The encoder at the back of a servo motor needs a dust-tight cover that also carries the cable connector. Take the cover's open end as z = 0, with z rearward and the connector at 180°.

- Rear bell: 46.97 mm spigot, 4.5 mm long, with O-ring. M3 threads at radius 20, at 45, 135, 225 and 315°, start at z = 4.5. The bell's own four screw heads, 5.5 mm across, stand outside the cover at radius 28.3, at 30, 120, 240 and 330°, from z = 0 to 3.
- Encoder: 36 mm across, sockets up to z = 29.5. Two screw ears reach radius 22.8, with heads up to z = 7.8. Leads run beside it out to radius 21.1.
- Connector: 28 mm square base centred at z = 14.5, with four M3 screws on a 22.6 mm square reaching 4.4 mm in, and a face O-ring 20 mm inside. A plug 10.4 × 3.4 mm must pass through. It stands 40.4 mm high and must stay within 80 mm of the axis.

End before z = 49. Quantity: 12,000 a year.

The cover is a thin cup with a solid pad on one side, which die casting in A380 forms with one slide for the cable hole.

The drum is 50.5 mm across, which clears the bell's screw heads by 0.3 mm, and 36 mm long. Its mouth is turned to 47 mm for the spigot and O-ring, which leaves at least 1.6 mm of wall. That bore runs on past the encoder's screw ears.

The pad is milled flat 27.8 mm from the axis, so the connector ends at 68.2 mm. Around its screws it is about 7 mm thick, and the 6 mm drilled holes stay closed to the inside. The cable hole tapers inward from 17 mm to just over 16 mm and passes the 10.4 mm plug.

Four long screws enter from the rear. Their 3.7 mm recesses sink the heads with a 0.5 mm sealing washer beneath each. The cover can therefore be removed without touching the connector.

CAD program (CadQuery, mm):

```python
"""Encoder cover."""

import math
import cadquery as cq

STOCK = 0.6  # on cast faces that are machined
LEAD = 0.5  # lead-in chamfers
M3, M3_PITCH, M3_CLEAR = 3, 0.5, 3.4
M3_CORE = M3 - M3_PITCH
HEAD_H = 3
INNER_SCREW_R = 20  # encoder and cover screws
COVER_SCREW_ANGLES = (45, 135, 225, 315)
WASHER_D = 6
SEAL_WASHER_T = 0.5
SPIGOT_L = 4.5
FLANGE_T = 9
BODY_L = 71
BELL_AT = FLANGE_T + BODY_L
PLATE_T = 6
COVER_AT = BELL_AT + PLATE_T
TETHER_T = 0.3
COVER_D, COVER_L, COVER_DRAFT, COVER_EDGE = 50.5, 36, 0.8, 1.5
PAD_AT, PAD_W, PAD_CORNER, PAD_BLEND = 27.8, 33, 4, 3
COVER_BORE, COVER_ID, COVER_END_T, CORE_DRAFT = 47, 46.4, 2.2, 1.3
RECESS_D, RECESS_DEPTH, RECESS_FLOOR_T = WASHER_D + 0.3, HEAD_H + SEAL_WASHER_T + 0.2, 2.5
CABLE_HOLE, HOLE_DEPTH, PAD_THREAD, PAD_DRILL = 17, 9, 5.2, 6
CONNECTOR_AT, CONNECTOR_SCREWS = 100.5, 22.6


def polar(r, angle):
    return r * math.cos(math.radians(angle)), r * math.sin(math.radians(angle))


def circle_of(r, angles):
    return [polar(r, a) for a in angles]


def slope(angle):
    return math.tan(math.radians(angle))


COVER_SCREWS = circle_of(INNER_SCREW_R, COVER_SCREW_ANGLES)
BASE_SCREWS = [(i * CONNECTOR_SCREWS / 2, j * CONNECTOR_SCREWS / 2) for i in (-1, 1) for j in (-1, 1)]


def turned(points):
    """Half a section of (diameter, z) corners, revolved about z."""
    return (
        cq.Workplane("XZ")
        .polyline([(d / 2, z) for d, z in points])
        .close()
        .revolve(360, (0, 0, 0), (0, 1, 0))
    )


def tapped_hole(thread, drill):
    """An M3 hole from z = 0 downward, with a broken mouth and the drill's point."""
    return turned([(0, 0), (M3 + 0.4, 0), (M3, -0.2), (M3, -thread), (M3_CORE, -thread), (M3_CORE, -drill),
                   (0, -drill - M3_CORE / 2 * slope(20))])


COVER_BORE_L = SPIGOT_L + TETHER_T + HEAD_H + 0.5  # past the tether's ears and screws
COVER_MOUTH = [(COVER_BORE + 2 * 0.3, 0), (COVER_BORE, 0.8), (COVER_BORE, COVER_BORE_L), (COVER_ID - 1, COVER_BORE_L + 0.8)]
RECESS_Z, CONNECTOR_Z = COVER_L - RECESS_DEPTH, CONNECTOR_AT - COVER_AT
PAD = cq.Plane(origin=(-PAD_AT, 0, CONNECTOR_Z), xDir=(0, 0, 1), normal=(-1, 0, 0))


def cover_room():
    floor = COVER_L - COVER_END_T
    room = turned([(0, -STOCK), (COVER_ID, -STOCK), (COVER_ID - 2 * floor * slope(CORE_DRAFT), floor), (0, floor)])
    return room.faces(">Z").edges().fillet(1)


def cable_way(length):
    """The tapered hole in the pad, as its slide forms it."""
    return cq.Solid.makeCone(
        CABLE_HOLE / 2 - HOLE_DEPTH * slope(3),
        CABLE_HOLE / 2 + length * slope(3),
        HOLE_DEPTH + length,
        pnt=cq.Vector(0, 0, -HOLE_DEPTH),
    ).moved(PAD.location)


def cover_casting():
    """As it leaves the die, which parts at the mouth."""
    floor, reach = COVER_L - COVER_END_T, PAD_AT + 0.8
    r, side = COVER_D / 2, PAD_W / 2
    # Centre of the blend between the round and the pad's side
    blend_y = side + PAD_BLEND
    blend_x = -math.sqrt((r + PAD_BLEND) ** 2 - blend_y**2)
    x, y = blend_x * r / (r + PAD_BLEND), blend_y * r / (r + PAD_BLEND)
    casting = (
        cq.Workplane("XY", origin=(0, 0, -STOCK))
        .moveTo(x, -y)
        .threePointArc((r, 0), (x, y))
        .tangentArcPoint((blend_x, side), relative=False)
        .lineTo(-reach + PAD_CORNER, side)
        .tangentArcPoint((-reach, side - PAD_CORNER), relative=False)
        .lineTo(-reach, -side + PAD_CORNER)
        .tangentArcPoint((-reach + PAD_CORNER, -side), relative=False)
        .lineTo(blend_x, -side)
        .tangentArcPoint((x, -y), relative=False)
        .close()
        .extrude(COVER_L + STOCK, taper=COVER_DRAFT)
        .faces(">Z")
        .edges()
        .fillet(COVER_EDGE)
        .cut(cover_room())
        .cut(cq.Workplane(obj=cable_way(2)))
    )
    # Sunk seats of the four cover screws
    seat_z = RECESS_Z - RECESS_FLOOR_T
    seat_h, seat_r = floor + 0.3 - seat_z, RECESS_D / 2 + 1.7
    seat = cq.Solid.makeCone(seat_r - seat_h * slope(4), seat_r, seat_h)
    hole = cq.Solid.makeCone(M3_CLEAR / 2, M3_CLEAR / 2 + 0.15, RECESS_FLOOR_T)
    recess = cq.Solid.makeCone(RECESS_D / 2, RECESS_D / 2 + 0.25, RECESS_DEPTH, pnt=cq.Vector(0, 0, RECESS_FLOOR_T))
    screws = cq.Workplane("XY", origin=(0, 0, seat_z)).pushPoints(COVER_SCREWS)
    return (
        casting.union(screws.eachpoint(lambda loc: seat.moved(loc), True))
        .cut(screws.eachpoint(lambda loc: recess.moved(loc), True))
        .cut(screws.eachpoint(lambda loc: hole.moved(loc), True))
    )


# Machined at the mouth and the pad
machined = cq.Workplane("XY").box(2 * PAD_AT, 2 * PAD_AT, COVER_L + 1, centered=(True, True, False))
pad_lead = cq.Solid.makeCone(
    CABLE_HOLE / 2 - LEAD, CABLE_HOLE / 2 + LEAD, 2 * LEAD, pnt=cq.Vector(0, 0, -2 * LEAD)
).moved(PAD.location)
pad_hole = tapped_hole(PAD_THREAD, PAD_DRILL).val()

cover = (
    cover_casting()
    .intersect(machined)
    .cut(turned([(0, 0), *COVER_MOUTH, (0, COVER_MOUTH[-1][1])]))
    .cut(cq.Workplane(obj=pad_lead))
    .cut(cq.Workplane(PAD).pushPoints(BASE_SCREWS).eachpoint(lambda loc: pad_hole.moved(loc), True))
)

result = cover
```
